Three motor phases, fed from 230 V mains at 5.5 A (15.5 A peak), pass from a plug to the winding's circuit board through this socket. Outward from the motor's axis and up from the board: three brass tabs, 0.8 mm thick and 3.4 mm apart, have tails in the board at 22.5 mm and 1.5 mm blades that point outward, 5.1 mm up. The plug's nose, 10.9 x 4.1 mm with two corners of 1.8 mm radius on the side toward the board, comes straight in to 20.4 mm and must fit only one way round. Soldered wire ends stand 0.3 mm above the board, out to 17.9 mm, and a steel plate reaches 16.8 mm from 1.6 mm up. Resin will cover the board 1.1 mm deep, and the air may reach 105 °C. Build rate: 20,000 a year.

The tabs must stay put while a plug is pushed on, so the socket is moulded round them. PPS-GF40 stands the heat of the frame and of soldering. The mould parts at the tabs' tails, and the block is drafted both ways from there.

The mouth is the plug's outline with 0.15 mm of play all round, 3.5 mm deep. It copies the two round corners, so the square corners of a reversed plug hit them and stop it. Walls of 0.85 mm keep the block 12.9 mm wide.

Under the mouth, 3.1 mm of plastic holds each tab's hook and takes the plug's push. The blades stand 3.3 mm clear of this floor and end 0.2 mm below the rim. Between phases the floor gives 3.4 - 0.8 = 2.6 mm of creepage.

The block starts 17.3 mm from the axis, 0.5 mm clear of the steel plate. A 1.2 mm chamfer at its foot clears the soldered wire ends. The resin then locks the foot to the board.

The model, in FreeCAD:

```python
"""Power socket. Moulded over its three tabs; its foot is cast into the stator's resin.

y runs outward from the motor's axis; z runs up from the board, whose upper face is at z = 64.9.
"""

import math

import FreeCAD as App
import Part
from FreeCAD import Vector

LEAD_IN = 0.3
STACK_Z = 20
STACK_L = 38
STACK_END = STACK_Z + STACK_L
INNER_CHEEK = (0.9, 8.4, 5.3)
BOARD_T = 1.6
RING_Z = STACK_END + INNER_CHEEK[2]
TAB_W, TAB_T, TAB_PITCH, TAB_Z, TAB_TAIL_W, TAB_TAIL_Y = 1.5, 0.8, 3.4, 70, 1.2, 22.5  # flat tab 1.5 x 0.8
BLOCK_Y, BLOCK_FLOOR_Y, BLOCK_TOP_Y, BLOCK_WALL, BLOCK_CHAMFER = 17.3, 20.4, 23.9, 0.85, 1.2
NOSE_W, NOSE_T, NOSE_PLAY, NOSE_KEY_R = 10.9, 4.1, 0.15, 1.8  # two round corners key the plug
TAB_XS = [TAB_PITCH, 0, -TAB_PITCH]
DRAFT = math.tan(math.radians(0.6))


def make_power_tab():
    """A flat hook: its tail stands in the connection board, its blade points outward to the plug."""
    low, leg, tip = BLOCK_Y + BLOCK_WALL, TAB_Z - NOSE_T / 2 - BLOCK_WALL, BLOCK_TOP_Y - 0.2
    tail_low, tail_high, blade = TAB_TAIL_Y - TAB_TAIL_W / 2, TAB_TAIL_Y + TAB_TAIL_W / 2, TAB_Z + TAB_W / 2
    outline = [(tail_low, RING_Z), (tail_high, RING_Z), (tail_high, leg), (low + TAB_TAIL_W, leg), (low + TAB_TAIL_W, blade - TAB_W), (tip, blade - TAB_W),
               (tip, blade), (low, blade), (low, leg - TAB_TAIL_W), (tail_low, leg - TAB_TAIL_W)]
    points = [Vector(-TAB_T / 2, y, z) for y, z in outline]
    tab = Part.Face(Part.makePolygon(points + points[:1])).extrude(Vector(TAB_T, 0, 0))
    return tab.makeFillet(0.5, [e for e in tab.Edges if e.BoundBox.XLength > TAB_T / 2])


def nose_outline(y, grow=0):
    """The plug's nose, seen from outside the motor; the corners toward the board are the round ones."""
    x, z = NOSE_W / 2 + grow, NOSE_T / 2 + grow
    key_r, top_r = NOSE_KEY_R + grow, 0.4 + grow
    corners = [(-x + key_r, -z + key_r, key_r, 180), (x - key_r, -z + key_r, key_r, 270),
               (x - top_r, z - top_r, top_r, 0), (-x + top_r, z - top_r, top_r, 90)]
    arcs = []
    for cx, cz, r, start in corners:
        angles = [math.radians(start + turn) for turn in (0, 45, 90)]
        arcs.append([Vector(cx + r * math.cos(a), y, TAB_Z + cz + r * math.sin(a)) for a in angles])
    edges = []
    for i, arc in enumerate(arcs):
        edges.append(Part.Arc(*arc).toShape())
        edges.append(Part.LineSegment(arc[2], arcs[(i + 1) % 4][0]).toShape())
    return Part.Wire(edges)


def block_outline(y):
    """The socket's outside at y, drafted from the tabs' tails."""
    inset = abs(y - TAB_TAIL_Y) * DRAFT
    foot, back = RING_Z + BOARD_T + inset, TAB_Z + NOSE_T / 2 + NOSE_PLAY + BLOCK_WALL - inset
    x = NOSE_W / 2 + NOSE_PLAY + BLOCK_WALL - inset
    return Part.makePolygon([Vector(-x, y, foot), Vector(x, y, foot), Vector(x, y, back), Vector(-x, y, back), Vector(-x, y, foot)])


def socket_block():
    """The socket's outside, drafted both ways from the tabs' tails; a chamfer clears the coil ends on the board."""
    inner, outer = [Part.makeLoft([block_outline(TAB_TAIL_Y), block_outline(end)], True, True) for end in (BLOCK_Y, BLOCK_TOP_Y)]
    block = inner.fuse(outer).removeSplitter()
    inner_edges = [e for e in block.Edges if abs(e.CenterOfMass.y - BLOCK_Y) < 0.01]
    return block.makeChamfer(BLOCK_CHAMFER, [min(inner_edges, key=lambda e: e.CenterOfMass.z)])


floor_grow = NOSE_PLAY - (BLOCK_TOP_Y - BLOCK_FLOOR_Y) * DRAFT
mouth = Part.makeLoft([nose_outline(BLOCK_TOP_Y, NOSE_PLAY), nose_outline(BLOCK_FLOOR_Y, floor_grow)], True, True)
socket = socket_block().cut(mouth)
top = max(socket.Faces, key=lambda f: f.CenterOfMass.y)
rim = min(top.Wires, key=lambda w: w.Length)
socket = socket.makeChamfer(LEAD_IN, rim.Edges)

tab = make_power_tab()
for x in TAB_XS:
    socket = socket.cut(tab.translated(Vector(x, 0, 0)))

result = socket
Part.show(result)
```
